A small motor in a door-lock actuator drives its gear train through this pinion, which sits on a 2 mm steel shaft with an 8 mm long straight knurl, 2.15 mm over the ridges. Measured from the shaft's axis, the mating acetal wheel lies at 17 mm and has 57 teeth of module 0.5, 20° pressure angle, profile shift −0.4 and an 8 mm face level with the knurl; its teeth are thinned by 0.1 mm at the pitch circle, which gives the pair all its backlash. The teeth carry up to 37 N when the drive runs into its end stops, greased, in damp air from −40 to 80 °C; 200,000 are needed a year.

Centres of 17 mm and module 0.5 make 68 teeth in all, so the pinion has 11. At that count a standard tooth would be undercut. A profile shift of +0.4 avoids this, and it balances the wheel's −0.4, so the centres stay at 17 mm.

It is injection moulded in PA6. Nylon swells in damp, but a part 6.9 mm across grows too little to bind. Roots 1.35 modules deep leave room for that growth, and their full round form eases the stress there. The 8 mm face matches the wheel, so 37 N is spread at under 5 N per millimetre.

The bore is 1.95 mm. The knurl's ridges bite 0.1 mm into it on each side and carry the torque without a key. A countersink at one end leads the shaft in. Between bore and tooth root 1.3 mm of wall remains.

The model, in CadQuery:

```python
"""Pinion."""

from math import acos, cos, degrees, pi, radians, sin, tan
import cadquery as cq

PLAY = 0.2
SHAFT_D = 2
MODULE = 0.5
PINION_TEETH = 11
SHIFT = 0.4
DEDENDUM = 1.35
PINION_W = 8
PINION_BORE = 1.95


def polar(r, angle):
    return r * cos(radians(angle)), r * sin(radians(angle))


def lobed(count, flank, root):
    """A ring of teeth, one on +x; a flank is an arc through three (radius, angle) points."""
    low, tip = flank[0], flank[-1]
    ring = cq.Workplane("XY").moveTo(*polar(low[0], -low[1]))
    for k in range(count):
        middle = 360 * k / count
        rise, fall = ([polar(r, middle + way * a) for r, a in flank] for way in (-1, 1))
        following = polar(low[0], 360 * (k + 1) / count - low[1])
        ring = (
            ring.threePointArc(rise[1], rise[2])
            .threePointArc(polar(tip[0], middle), fall[2])
            .threePointArc(fall[1], fall[0])
            .threePointArc(polar(root, 360 * (k + 0.5) / count), following)
        )
    return ring.close()


def gear(teeth, shift):
    # A spur outline of 20 degrees with round roots; each flank is an arc through three points of the involute
    pitch, pressure = MODULE * teeth / 2, radians(20)
    base, root, tip = pitch * cos(pressure), pitch - (DEDENDUM - shift) * MODULE, pitch + (1 + shift) * MODULE
    half = MODULE * (pi / 2 + 2 * shift * tan(pressure)) / (2 * pitch) + tan(pressure) - pressure
    low = max(base, root + 0.45 * MODULE)
    return lobed(teeth, [(r, degrees(half - tan(acos(base / r)) + acos(base / r))) for r in (low, (low + tip) / 2, tip)], root)


pinion = (
    gear(PINION_TEETH, SHIFT)
    .extrude(PINION_W)
    .translate((0, 0, -PINION_W / 2))
    .faces("<Z")
    .workplane(origin=(0, 0, -PINION_W / 2))
    .cskHole(PINION_BORE, SHAFT_D + 2 * PLAY, 60)
)

result = pinion
```
